This piece crosses a small robot's torso. Two hip servos hang under it and the battery stands on it. 500 a year, for dry indoor use with frequent falls.

Datum: x sideways from the middle, y rearward from the hip axes, z up from the servos' seats.
- Servos: centres at x ±33.5, y 10; each has four 2 mm screws, 33 mm apart in y and 12 in x.
- Battery: 86 x 17.5 x 31 mm, 110 g, rear face at y -12. Foam pushes it rearward with 30 N; it must not shift in a fall.
- Side plates: inner faces at x ±44; slots 6.3 x 1.8 mm at y -18, z 0.75; M2 screws at y 16, z 7.5.
- Back plate: 1 mm thick, inner face at y 33; like slots at x ±25; M2 screws at x ±33.5, z 7.5.
- Wires need the middle 35 mm open from the front.

The shelf must hold servos, battery and three walls square, so I fold it from one 1.5 mm sheet of 5052-H32. Its tongues enter the walls' slots and locate it; four upturned tabs with clinch nuts then take the screws.

A 44 mm opening runs in from the front for the wires and leaves a 7 mm bridge at the rear, which ties both halves together.

The battery needs a firm stop at y -12. Beside the opening I fold up two webs, 15 mm long, and turn a 9 mm flange on the front of each. The push then runs in the web's own plane, where its section modulus is 1.5 x 15² / 6 = 56 mm³. The same strip bent flatwise would have 15 x 1.5² / 6 = 5.6 mm³, a tenth. That margin is for falls, since 15 N a stop is little.

The servo holes are 2.6 mm for 2 mm screws, which allows for scatter in the folds.

The part in CadQuery (millimetres):

```python
"""Servo shelf. Carries both yaw servos below it and the battery on it.
x and y are the brief's; the brief's z = 0, the servos' seats, is z = 40.5 here"""

import cadquery as cq

T = 1.5  # this shelf and the side plates
THIN = 1.0  # back plate
FOLD = 2 * T  # from a fold's outer face back to where the flat ends
WIDE_2 = 2.6  # where a fold's scatter lies between a screw and its thread
NUT_HOLE = 3.8
SERVO_H = 36
SERVO_MID = 10  # from the output's axis to the middle of the case
BOTTOM = -SERVO_H / 2
CASE_SCREWS = (33, 12)
SPAN = 22.5  # height of the servos' middle above this program's z = 0
HIP_X = 33.5
TORSO_X = 45.5
TAB_X = TORSO_X - T - FOLD  # where the side tabs of the frame's plates leave the flat
BACK = 33
SHELF = SPAN - BOTTOM
TAB, TAB_HOLE = 8.5, 4.5  # a tab's flat, and the place of its nut
TONGUE = 6
SHELF_TONGUE_Y = -18
SHELF_FRONT, SHELF_GAP, SHELF_BRIDGE, SHELF_SCREW_Y = -30, 22, 7, 16
SHELF_WINDOW = (32.5, -18.5, 11, 13)  # under each end of the pack: x, y, wide, long
STOP_WEB, STOP_FLANGE = (15, 17), 6  # the pack's two stops: each a flange on the end of an upright web, which takes a fall in its own plane
BATTERY_BACK = -12  # the stops' face, on which the battery's rear bears


def tab(wide, long, radius=2):
    return [(-wide / 2, 0), (wide / 2, 0), (wide / 2, long, radius), (-wide / 2, long, radius)]


def tongue(edge, tip, middle):
    """The corners of a tongue on an edge x = edge that runs toward +y."""
    first, last = middle - TONGUE / 2, middle + TONGUE / 2
    return [(edge, first), (tip, first, 0.8), (tip, last, 0.8), (edge, last)]


def wall(plane, corners):
    """A flat through corners (x, y) or (x, y, radius), thickened along its plane's z."""
    flat = cq.Workplane(plane).polyline([c[:2] for c in corners]).close().extrude(T)
    for x, y, radius in [c for c in corners if len(c) > 2]:
        corner = plane.toWorldCoords((x, y, T / 2)).toTuple()
        flat = flat.edges(cq.selectors.NearestToPointSelector(corner)).fillet(radius)
    return flat


def fold(plane, wide):
    """The fold that leads to a flat: the flat's plane has its origin in the middle of the fold's far edge, y leading away."""
    section = cq.Plane(origin=plane.origin, xDir=plane.xDir, normal=plane.yDir * -1)
    return cq.Workplane(section).moveTo(0, T / 2).rect(wide, T).revolve(90, (0, 2 * T), (-1, 2 * T))


def nut_tab(plane, wide):
    """A folded tab with a hole for a clinch nut."""
    nut = cq.Workplane(plane).moveTo(0, TAB_HOLE).circle(NUT_HOLE / 2).extrude(T)
    return wall(plane, tab(wide, TAB)).cut(nut).union(fold(plane, wide))


edge, rear, reach = TORSO_X - T - 0.5, BACK - FOLD, 4
first, last = SHELF_SCREW_Y - 5, SHELF_SCREW_Y + 5
(long, high), foot = STOP_WEB, BATTERY_BACK + FOLD
bend_top = SHELF + FOLD

# right half of the plate
corners = [
    (0, rear - SHELF_BRIDGE),
    (SHELF_GAP, rear - SHELF_BRIDGE, 3),
    (SHELF_GAP, SHELF_FRONT, 2),
    (edge, SHELF_FRONT, 3),
    *tongue(edge, TORSO_X, SHELF_TONGUE_Y),
    (edge, first - T),
    (TAB_X, first - T),
    (TAB_X, last + T),
    (edge, last + T),
    (edge, rear, 2),
    (SHELF_GAP + TONGUE, rear),
    (SHELF_GAP + TONGUE, BACK + THIN, 0.8),
    (SHELF_GAP, BACK + THIN, 0.8),
    (SHELF_GAP, rear),
    (0, rear),
]
x, y, window_wide, window_long = SHELF_WINDOW
window = (
    cq.Workplane("XY", origin=(x, y, SHELF))
    .rect(window_wide, window_long)
    .extrude(T)
    .edges("|Z")
    .fillet(3)
)
screws = (
    cq.Workplane("XY", origin=(HIP_X, SERVO_MID, SHELF))
    .rarray(CASE_SCREWS[1], CASE_SCREWS[0], 2, 2)
    .circle(WIDE_2 / 2)
    .extrude(T)
)
plate = wall(cq.Plane(origin=(0, 0, SHELF)), corners).cut(window).cut(screws)

# battery stop: upright web, then the flange on its front end
web = cq.Plane(origin=(SHELF_GAP - FOLD, foot + long / 2, bend_top), xDir=(0, 1, 0), normal=(1, 0, 0))
flange = cq.Plane(origin=(SHELF_GAP, BATTERY_BACK, bend_top + (high + 4) / 2), xDir=(0, 0, 1), normal=(0, 1, 0))
front = -long / 2
stop = (
    wall(web, [(front, 0), (-front, 0), (-front, 5, 2), (front + 4, high, 2), (front, high)])
    .union(fold(web, long))
    .union(fold(flange, high - 4))
    .union(wall(flange, tab(high - 4, STOP_FLANGE)))
)

# nut tabs for the side plate and the back plate
side = cq.Plane(origin=(TAB_X + FOLD, SHELF_SCREW_Y, bend_top), xDir=(0, -1, 0), normal=(-1, 0, 0))
back = cq.Plane(origin=(HIP_X, BACK, bend_top), xDir=(1, 0, 0), normal=(0, -1, 0))

half = plate.union(stop).union(nut_tab(side, last - first)).union(nut_tab(back, 2 * reach))
result = half.mirror("YZ", union=True)
```
